Job: to clamp a 1.2 mm shift cable under a washer on a bicycle derailleur's aluminium arm, and to come undone for each new cable.

- The arm has a tapped M5 hole right through, 7.2 mm deep.
- The washer is 1.5 mm thick and 10.4 mm across, with a 5.3 mm hole.
- The cable crosses under the washer with its centre 4 mm from the hole's axis, so pressure has to reach that far out.
- Tightened to 5 N·m with a tool that riders carry, many times over its life.
- It sits in the open, in rain and road salt, where riders see it.
- Yearly need: 20,000.

A standard M5 cap screw has a head 8.5 mm across, with a flat bearing face of about 8 mm. That would press on only about half of a cable that lies between 3.4 and 4.6 mm from the axis. This head is 10 mm across with a 0.4 mm edge radius, so its flat underside reaches 4.6 mm and covers the cable's whole width.

The torque of 5 N·m pulls with about 5 kN, or 350 MPa on the M5 thread's 14.2 mm². Boron steel hardened to class 8.8 yields at 640 MPa.

The shank is 9 mm long. Less the washer, that leaves 7.5 mm, enough to use nearly all of the arm's thread.

Cold heading forms the domed head, 6 mm high, and the 4 mm hexagon socket, 3.5 mm deep. The thread is rolled and ends 0.8 mm short of the head. Nickel and chrome give the finish and keep off rust.

The part in CadQuery (millimetres):

```python
"""Cable bolt."""

import math

import cadquery as cq

ANCHOR_HEAD_D, ANCHOR_TOP_D, ANCHOR_HEAD_H, ANCHOR_KEY = 10, 6.6, 6, 4
ANCHOR_L, ANCHOR_SOCKET = 9, 3.5


def outline(corners):
    """The closed outline, rounded at those corners that have a radius."""
    points = [corner[:2] for corner in corners]
    sketch = cq.Sketch().polygon([*points, points[0]])
    for u, v, *radius in corners:
        if radius:
            nearest = cq.selectors.NearestToPointSelector((u, v, 0))
            sketch = sketch.reset().vertices(nearest).fillet(radius[0])
    return sketch.reset()


def turned(corners):
    """A round piece about z from its half section."""
    return cq.Workplane("XZ").placeSketch(outline(corners)).revolve(360, (0, 0, 0), (0, 1, 0))


def shank(diameter, length):
    return [(0, -length), (0.39 * diameter, -length), (diameter / 2, 0.12 * diameter - length)]


ANCHOR_HEAD = [(ANCHOR_HEAD_D / 2, 0, 0.4), (ANCHOR_HEAD_D / 2, 0.55 * ANCHOR_HEAD_H, 7), (ANCHOR_TOP_D / 2, ANCHOR_HEAD_H, 0.6), (0, ANCHOR_HEAD_H)]
section = [*shank(5, ANCHOR_L), (2.5, 0), *ANCHOR_HEAD]
across_flats = ANCHOR_KEY
depth = ANCHOR_SOCKET

socket = (
    cq.Workplane("XY", origin=(0, 0, section[-1][1]))
    .polygon(6, across_flats / math.cos(math.pi / 6))
    .extrude(-depth)
)
screw = turned(section).cut(socket)

result = screw
```
